A flat-ended, hardened 16 mm plunger pushes down on a rotating rod to set the blade angle of a trowelling robot. Between them is a 51100 thrust bearing, 24 mm across. We need the piece that sits on the bearing's upper washer and takes the plunger's push.

The rod belongs to a head that tilts by up to 5.3° in any direction, while the plunger stays upright. With the head level and the blades at their usual angle, the plunger's face is 25 mm above the tilt centre, 19 mm above the underside of the rod's head and 4 mm above the bearing's top face. Setting the blades moves plunger, bearing and rod together, from 4 mm higher to 10 mm lower. Tilting must not noticeably move the rod up or down, and the push must stay within 2 mm of the rod's axis at the underside of its head. The force is up to 1,900 N. The space is greased and closed by a boot. 40 a year.

A flat on a flat would ride on its edge as soon as the head tilts, so this side is domed. The radius is a compromise. A dome of R25, centred on the tilt centre, would give no lift at the usual blade angle, but about 2,000 MPa of contact pressure. R40 brings that down to about 1,450 MPa at 1,900 N.

With R40 the dome's centre lies 15 mm below the tilt centre, and 25 mm below it at the lowest setting. At 5.3° the rod moves by 25 × (1 − cos 5.3°), or about 0.1 mm at most. The push passes (40 − 19) × tan 5.3° = 1.95 mm from the axis at the rod's head, just inside the limit.

That pressure calls for a hardened crown, hence 42CrMo4, turned. The cap is 29 mm across and 7 mm high. A 24.15 mm seat, 3 mm deep, takes the washer with room for retaining compound, and leaves the 4 mm between bearing and plunger as solid metal at the centre.

The part in build123d (millimetres):

```python
"""Thrust cap, drawn upside down: its crown is the origin, and z points down toward the bearing.
THRUST_Z and CAP_TOP are heights above the tilt centre."""

import math
from typing import NamedTuple
from build123d import *

EDGE = 0.5  # lead-in chamfers
THRUST_Z = 12  # 51100 thrust bearing
THRUST_T = 9
CAP_TOP = 25
CAP_SEAT = 3  # depth of the bearing's seat
CAP_CROWN = 40  # the cap is domed and the plunger flat, so that the thrust stays near the rod's axis when the head tilts
UP = (0, 0, 1)
DOWN = (0, 0, -1)
LOW = (Align.CENTER, Align.CENTER, Align.MIN)
COARSE = {2.5: 0.45, 3: 0.5, 4: 0.7, 5: 0.8, 6: 1, 8: 1.25, 10: 1.5, 12: 1.75}
TAP_DRILL = {2.5: 2.05, 3: 2.5, 4: 3.3, 5: 4.2, 6: 5, 8: 6.8, 10: 8.5, 12: 10.2}


class Bore(NamedTuple):
    """A hole from "at" along "way". kind: drill, tap, ream, or seat (milled, then bored to H7) and pocket (milled), both flat-bottomed."""
    at: tuple
    way: tuple
    d: float
    depth: float
    kind: str = "drill"
    blind: bool = False
    sink: float = 0

    @property
    def drilled(self):
        """Diameter and full depth that the drill leaves under a blind hole."""
        if self.kind == "tap":
            return TAP_DRILL[self.d], self.depth + 3 * COARSE[self.d]
        return (self.d - 0.2, self.depth + 0.55) if self.kind == "ream" else (self.d, self.depth)


class Turned(NamedTuple):
    """A round piece along z from "start". Steps: (diameter, up to z[, chamfer, or minus a radius]);
    grooves: (diameter, from, to); threads: (diameter, pitch, from, to); roots: (z, radius) of the fillet at a shoulder's foot."""
    start: float
    outer: list
    inner: list = ()
    grooves: list = ()
    threads: list = ()
    crown: float = 0
    roots: list = ()


def frame_at(point, z=UP, x=None):
    return Plane(origin=point, z_dir=z, x_dir=x).location


def drill(bores):
    """Cuts the holes in the part that is being built."""
    for b in bores:
        with Locations(frame_at(b.at, b.way)):
            Cylinder(b.d / 2, b.depth, align=LOW, mode=Mode.SUBTRACT)
            if b.sink:
                Cone(b.sink / 2, b.d / 2, (b.sink - b.d) / 2, align=LOW, mode=Mode.SUBTRACT)
            if b.blind and b.kind in ("drill", "tap", "ream"):
                d, depth = b.drilled
                Cylinder(d / 2, depth, align=LOW, mode=Mode.SUBTRACT)
                with Locations((0, 0, depth)):
                    Cone(d / 2, 0, 0.3 * d, align=LOW, mode=Mode.SUBTRACT)


def contour(start, steps, side):
    """(radius, z, arc radius) along the outside (side 1) or the bore (side -1), with each proud corner broken."""
    points, z = [], start
    for k, (d, to, *edge) in enumerate(steps):
        edge, r = edge[0] if edge else EDGE, d / 2
        proud = [side * (d - steps[j][0]) / 2 if 0 <= j < len(steps) else 9 for j in (k - 1, k + 1)]
        a, b = (min(abs(edge), 0.6 * p) if p > 0.2 else 0 for p in proud)
        arc = lambda size: size if edge < 0 else 0
        points += [(r - side * a, z, 0), (r, z + a, arc(a))] if a else [(r, z, 0)]
        points += [(r, to - b, 0), (r - side * b, to, arc(b))] if b else [(r, to, 0)]
        z = to
    return points


def outside(spec):
    """A hollow arc has a negative radius."""
    points = contour(spec.start, spec.outer, 1)
    for z, radius in spec.roots:
        r, k = min((p[0], k) for k, p in enumerate(points) if p[1] == z)
        rises = points[k + 1][1] == z
        points[k:k + 1] = [(r, z - radius, 0), (r + radius, z, -radius)] if rises else [(r + radius, z, 0), (r, z + radius, -radius)]
    if spec.crown:
        r = spec.outer[0][0] / 2
        points[:2] = [(0, spec.start, 0), (r, spec.start + spec.crown - math.sqrt(spec.crown ** 2 - r ** 2), spec.crown)]
    return points


def half_section(spec):
    """The sketch that is revolved."""
    out, end = outside(spec), spec.outer[-1][1]
    bore = contour(spec.start, spec.inner, -1) if spec.inner else [(0, spec.start, 0), (0, end, 0)]
    loop = out + [(r, z, 0) for r, z, _ in bore[::-1]] + [out[0]]
    with BuildSketch(Plane.XZ) as sketch:
        with BuildLine():
            for a, b in zip(loop, loop[1:]):
                if math.dist(a[:2], b[:2]) > 1e-6:
                    RadiusArc(a[:2], b[:2], -b[2]) if b[2] else Line(a[:2], b[:2])
        make_face()
        for d, low, high in spec.grooves:
            with Locations((d / 2, low)):
                Rectangle(100, high - low, align=Align.MIN, mode=Mode.SUBTRACT)
    return sketch.sketch


def block(x0, x1, y0, y1, z0, z1, mode=Mode.ADD):
    with Locations((x0, y0, z0)):
        Box(x1 - x0, y1 - y0, z1 - z0, align=Align.MIN, mode=mode)


CAP_H = CAP_TOP - THRUST_Z - THRUST_T + CAP_SEAT
THRUST_CAP = Turned(0, [(29, CAP_H)], crown=CAP_CROWN)
THRUST_CAP_HOLES = [Bore((0, 0, CAP_H), DOWN, 24.15, CAP_SEAT, "seat", True)]  # the washer is bonded in with retaining compound
spec = THRUST_CAP
bores = THRUST_CAP_HOLES
keyways = ()
squares = ()
flat = None

with BuildPart() as part:
    revolve(half_section(spec), Axis.Z)
    drill(bores)
    for width, floor, low, high in keyways:
        with BuildSketch(Plane.YZ.offset(floor)):
            with Locations((0, (low + high) / 2)):
                SlotOverall(high - low, width, rotation=90)
        extrude(amount=20, mode=Mode.SUBTRACT)
    for size, low, high in squares:
        with BuildSketch(Plane.XY.offset(low)):
            Circle(size)
            Rectangle(size, size, mode=Mode.SUBTRACT)
        extrude(amount=high - low, mode=Mode.SUBTRACT)
    if flat:
        block(flat[0], 2 * flat[0], -2 * flat[0], 2 * flat[0], *flat[1:], Mode.SUBTRACT)

result = part.part
```
